A robot's first axis turns 370 degrees, so its end stop must give way once before it holds. A loose dog slides in a slot on the fixed base; a pin on the turning part pushes it to the slot's end, where it stops the arm.

1. The dog stands on a flat pad (height 0). A 25 mm thick steel plate lies on the pad. Its slot is 40.5 mm wide with round ends, and undercut to 61.5 mm wide up to a height of 10.3 mm.
2. The dog must not lift out, and may arrive turned any way.
3. The pin is 45 mm thick in a 65 mm polyurethane sleeve. Its lower end passes 28 mm above the pad.
4. In a crash at full speed the pin folds at 220 kN. The dog must outlast it.
5. The turning part's underside is 99 mm above the pad.
6. 50 a year.

Because the dog may turn freely in its slot, it is round, and a lathe makes it in one piece from bar.

A foot of 60 x 10 mm runs in the undercut with 0.3 mm of height to spare and keeps the dog down. The 40 mm body fits the 40.5 mm slot and lands in its round end over almost the full width. It is 50 mm high, so it overlaps the pin by about 21 mm.

The crash decides the material. As the pin folds, it leans on the dog's top edge. The push then acts about 49 mm up and the plate answers at about 18, so 220 kN bends the body with 6.8 kN m. On a 40 mm round that is 1080 MPa just above the foot. Mild steel would flow, and so would 42CrMo4 bar as it is sold hardened and tempered in this size, with a yield of about 650 MPa. So the dog is 42CrMo4, hardened after turning and tempered to about 42 HRC, for a yield above 1100 MPa. Outer edges are chamfered 1 mm to slide without catching.

The bending is greatest at the inner corner between body and foot, and if that were sharp, the hardened dog could crack there. A fillet above the foot would foul the plate, which leaves the body only 0.25 mm a side. So a groove 3 mm wide and 1.5 mm deep, with a fully round bottom, runs in the foot's top face, close against the body. It gives the corner a 1.5 mm radius that stays clear of the plate, and leaves 8.5 mm of the foot's thickness beneath it.

CAD program (CadQuery, mm):

```python
"""Stop dog."""

import cadquery as cq

DOG_D = 40
DOG_H = 50
DOG_FOOT = (60, 10)
GROOVE_R = 1.5  # of the round groove in the foot, close against the body

lead_in = 1
foot_r, foot_h = DOG_FOOT[0] / 2, DOG_FOOT[1]
body_r = DOG_D / 2

# A turned body along Z, with a chamfer on each square outer corner
dog = (
    cq.Workplane("XZ")
    .moveTo(0, 0)
    .lineTo(foot_r - lead_in, 0)
    .lineTo(foot_r, lead_in)
    .lineTo(foot_r, foot_h - lead_in)
    .lineTo(foot_r - lead_in, foot_h)
    .lineTo(body_r + 2 * GROOVE_R, foot_h)
    # rounds the inner corner, below the plate
    .threePointArc((body_r + GROOVE_R, foot_h - GROOVE_R), (body_r, foot_h))
    .lineTo(body_r, DOG_H - lead_in)
    .lineTo(body_r - lead_in, DOG_H)
    .lineTo(0, DOG_H)
    .close()
    .revolve(360, (0, 0, 0), (0, 1, 0))
)

result = dog
```
